Beside the bottom rollers of a crawler track, a skirt keeps stones and splinters out. It comes off sideways with its mounting strip while the rollers still carry the machine.

Datum: x from the rearmost roller's axis, forward; z from the ground.

- Six rollers at x = 0 to 1,450, pitch 290. Each has a foot 108 mm wide that crosses the skirt's plane and reaches down to z = 144.
- The skirt is welded under a flat strip whose lower face is at z = 210. The strip covers 85 to 148 mm from the track's middle; round each foot it has a notch 114 mm wide, open at its inner edge and reaching out to 137 mm.
- Roller shells turn up to 81 mm from the middle.
- The shoes' inner faces run at z = 40 and start to climb behind x = -90.
- The next guard begins at x = 1,656.
- 16 a year.

Stones grind along this plate all day, so it is 10 mm wear steel, laser cut and left flat. It stands 90 to 100 mm from the track's middle, 9 mm clear of the roller shells.

Its lower edge is at z = 62, which leaves 22 mm over the shoes. At the rear the lower corner is cut back by 55 x 68 mm, because the shoes begin to climb there. The front edge stops 3 mm short of the next guard.

Drawing the guard off sideways decides the upper edge. Six notches of 114 mm, open at the top and reaching down to z = 135, leave 3 mm on each side of a roller's foot and 9 mm under it. The guard then passes over the feet without a roller being loosened. The notches' lower corners have a 12 mm radius. Between them the plate keeps 176 mm of edge for the weld to the strip.

CAD program (FreeCAD, mm):

```python
"""Guard skirt, drawn flat: the rearmost roller's axis is at x = -770, and y is the height over the ground, the brief's z."""

import FreeCAD as App
import Part
from FreeCAD import Vector

T = 10  # armour, wear steel 450 HB
SHOE_T = 12
GROUSER = 28
RAIL_IN = 35
RAIL_OUT = 40
PIN_Z = RAIL_OUT + SHOE_T + GROUSER
ROLLER_R = 65
ROLLER_PAD = 42
PAD_HALF = (54, 136)
ROLLER_Z = PIN_Z + RAIL_IN + ROLLER_R
ROLLER_PITCH = 290
ROLLER_X = [-770 + k * ROLLER_PITCH for k in range(7)]
FLANGE_T = 12
FLANGE_X = (-830, 1390)
GUARD_Z = ROLLER_Z + ROLLER_PAD - FLANGE_T
GUARD_SEAM = (883, 886)
GUARD_FOOT = 62


def window(centre, w, h, r):
    x, y = centre
    box = Part.makeBox(w, h, 2 * T, Vector(x - w / 2, y - h / 2, -T))
    return box.makeFillet(r, [e for e in box.Edges if e.BoundBox.ZLength > T])


def make_guard_plate(*corners):
    points = [Vector(x, y, -T / 2) for x, y in corners]
    face = Part.Face(Part.makePolygon(points + points[:1]))
    plate = face.extrude(Vector(0, 0, T))
    return plate.cut([window((x, GUARD_Z), 2 * PAD_HALF[0] + 6, 150, 12) for x in ROLLER_X])


result = make_guard_plate((FLANGE_X[0] - 25, GUARD_Z), (FLANGE_X[0] - 25, 130), (FLANGE_X[0] + 30, GUARD_FOOT), (GUARD_SEAM[0], GUARD_FOOT), (GUARD_SEAM[0], GUARD_Z))
Part.show(result)
```
